Please design the floor of the dry camera housing on our tank-cleaning robot. The datum is the centre of its top face, x forward, y left, in mm.

A clear dome stands on that face. Its flange is 222 across, 4 thick, and flat underneath from 206 across outward. A ring 250 across clamps the flange with eight M4 screws on a 234 circle, the first at 22.5°. Four more M4 screws on that circle, at 45°, 135°, 225° and 315°, pass down through ring and floor into posts.

On top sit the camera's plinth, held by M3 screws at (0, ±44), and a circuit board, held by M3 screws at (±15.5, ±29). The lead enters from below at (-62, -55) through an M12 x 1.5 gland with a flat washer.

Outside is sea water, 9 m deep, so 0.09 MPa; inside must stay dry. Ten a year.

The floor has to seal against 0.09 MPa and carry threads from both sides. I mill it from acetal plate, which sea water doesn't corrode: a disc 250 across, to match the ring, and 12 thick. As a plate supported at the seal it sees 1.26 x 0.09 x (106/12)² = 9 MPa, which is low for acetal.

The O-ring groove is centred on 106 radius, under the flat of the flange. It is 4.7 wide and 2.7 deep, so a 3.53 cord is squeezed by 0.83, about a quarter.

All twelve M4 holes lie outside the groove and may go right through: eight are tapped for the ring, four are clearance holes for the posts. The six M3 holes lie inside it, so they are blind. With 7.5 of thread they leave more than 2.5 of floor. Only the gland's thread pierces the dry area, and its washer seals on the flat underside.

CAD program (CadQuery, mm):

```python
"""Dome base."""

from math import cos, radians, sin, sqrt, tan
import cadquery as cq

base_t = 12
base_r = 125
bolt_r = 117
dome_seal_r, dome_groove = 106, (4.7, 2.7)  # groove for a cord of 3.53
plinth_size = (55, 100, 26)
plinth_room = (45, 76, 22)
board_pitch = (31, 58)
lead_at = (-62, -55)
post_at = bolt_r / sqrt(2)
PITCH = {3: 0.5}
CLEAR = {4: 4.5}
SIDES = (-1, 1)


def tapped(d, depth):
    """The cutter of a blind tapped hole, down from the origin: thread, core and drill point."""
    r, core_r = d / 2, (d - PITCH[d]) / 2
    drilled = depth + 2 * PITCH[d]
    tip = drilled + core_r / tan(radians(59))
    return (
        cq.Workplane("XZ")
        .polyline([(0, 0), (r, 0), (r, -depth), (core_r, -depth), (core_r, -drilled), (0, -tip)])
        .close()
        .revolve(360, (0, 0, 0), (0, 1, 0))
        .val()
    )


def polar(r, angle, about=(0, 0)):
    return about[0] + r * cos(radians(angle)), about[1] + r * sin(radians(angle))


def circle_of(r, count, start=0):
    return [polar(r, start + 360 * k / count) for k in range(count)]


def corners_of(u, v):
    return [(a * u, b * v) for a in SIDES for b in SIDES]


ring_bolts, ring_mounts = circle_of(bolt_r, 8, 22.5), corners_of(post_at, post_at)
board_holes = corners_of(board_pitch[0] / 2, board_pitch[1] / 2)
plinth_screws = [(0, s * (plinth_size[1] + plinth_room[1]) / 4) for s in SIDES]

groove = (
    cq.Workplane("XY")
    .circle(dome_seal_r + dome_groove[0] / 2)
    .circle(dome_seal_r - dome_groove[0] / 2)
    .extrude(-dome_groove[1])
)
m3 = tapped(3, 7.5)

base = (
    cq.Workplane("XY")
    .circle(base_r)
    .extrude(-base_t)
    .cut(groove)
    .pushPoints(ring_bolts)
    .hole(4)
    .pushPoints(ring_mounts)
    .hole(CLEAR[4])
    .pushPoints(board_holes + plinth_screws)
    .cutEach(lambda loc: m3.moved(loc))
    .pushPoints([lead_at])
    .hole(12)  # cable gland M12 x 1.5
)

result = base
```
